Round rubber belts turn the side brushes of a floor robot. Design the small pulley at the gearbox end of each belt.

Datum: the belt's middle plane and the shaft's axis.

1. Belt: endless round cord, 1.5 mm thick, stretched on.
2. The brush's pulley has a diameter of 28 mm over the cord's middle, 103.5 mm away. The brush should turn at about 150 rpm; the shaft turns at 295.
3. The shaft has a 2.2 mm square. The pulley rests on a 5.5 mm journal at z = -2.1 and is held by a retaining washer at z = 2.05.
4. The gearbox cover's top is at z = -2.3 and doesn't turn.
5. A radius of 11 mm round the shaft is free.
6. Torque is 2.5 mN m. The belt should slip, not jump off, when a brush jams.

Two go into each robot, 200,000 a year. Dusty air, no grease.

Halving 295 rpm gives 147, so the cord's middle runs on 14 mm. The pull that turns the brush is then 2.5 / 7 = 0.36 N, which a stretched cord passes by friction.

The groove's floor is 12.5 mm in diameter. Its sloped flanks widen to flanges of 16.4 mm, which stand 0.45 mm above the cord and keep it on when it slips. Acetal wears little under a slipping belt and needs no grease. Two slides in the mould form the groove.

A 2.3 mm square hole slips over the shaft, so the pulley needs no press or screw. Its hub is 4.1 mm high and fills the space between journal and washer with 0.05 mm to spare. The flanges end 0.1 mm above the hub's foot and so clear the fixed cover by 0.3 mm.

Between hub and rim the web is thinned to 1.8 mm to keep the walls even.

The part in build123d (millimetres):

```python
"""Drive pulley."""

from build123d import *

RIB_DRAFT = 0.6
RUN = 0.2
LEAD_IN = 0.3
COVER_Z = 50.5
COVER_T = 1.8
SQUARE = 2.2
SQUARE_PLAY = 0.1
BELT_D = 1.5
BELT_Z = 54.6
PULLEY_W = 4
DRIVE_PULLEY_D = 14
PULLEY_Z = COVER_Z + COVER_T + RUN


def oblong(length, width, corner=0):
    with BuildSketch() as outline:
        RectangleRounded(length, width, corner) if corner else Rectangle(length, width)
    return outline.sketch


def section(points, plane=Plane.XZ):
    with BuildSketch(plane) as outline:
        with BuildLine():
            Polyline(*points, close=True)
        make_face()
    return outline.sketch


def drafted(outline, z0, z1, angle=RIB_DRAFT):
    """The outline at height z0, drawn to z1 and narrowing on its way."""
    with BuildPart() as body:
        extrude(Pos(0, 0, z0) * outline, z1 - z0, dir=(0, 0, 1))
        if angle:
            sides = [f for f in body.faces() if abs(f.normal_at().Z) < 0.5]
            draft(sides, Plane((0, 0, z0), z_dir=(0, 0, z1 - z0)), angle)
    return body.part


def pocket(outline, z0, z1, angle=RIB_DRAFT):
    add(drafted(outline, z0, z1, angle), mode=Mode.SUBTRACT)


def turned(points, mode=Mode.ADD):
    """A profile of radii and heights, revolved about z."""
    add(revolve(section(points), Axis.Z, mode=Mode.PRIVATE), mode=mode)


def square_hole(mouth, far):
    across = SQUARE + SQUARE_PLAY
    pocket(oblong(across, across), mouth, far, 0)
    pocket(oblong(across + 2 * LEAD_IN, across + 2 * LEAD_IN), mouth, mouth + LEAD_IN, 45)


def pulley_rim(pitch_d):
    """The outer profile of a pulley for round cord, from its lower flange to its upper one."""
    r, half = pitch_d / 2, PULLEY_W / 2
    side = [(r + 1.2, half), (r + 1.2, 1.2), (r - BELT_D / 2, 0.55)]
    return [(x, -z) for x, z in side] + side[::-1]


half, foot = PULLEY_W / 2, PULLEY_Z - BELT_Z
with BuildPart() as pulley:
    turned([(0, foot), (3.2, foot), (3.2, -0.9), (4.8, -0.9), (4.8, -half), *pulley_rim(DRIVE_PULLEY_D), (4.8, half), (4.8, 0.9), (3.2, 0.9), (3.2, half), (0, half)])
    square_hole(foot, half)

result = pulley.part
```
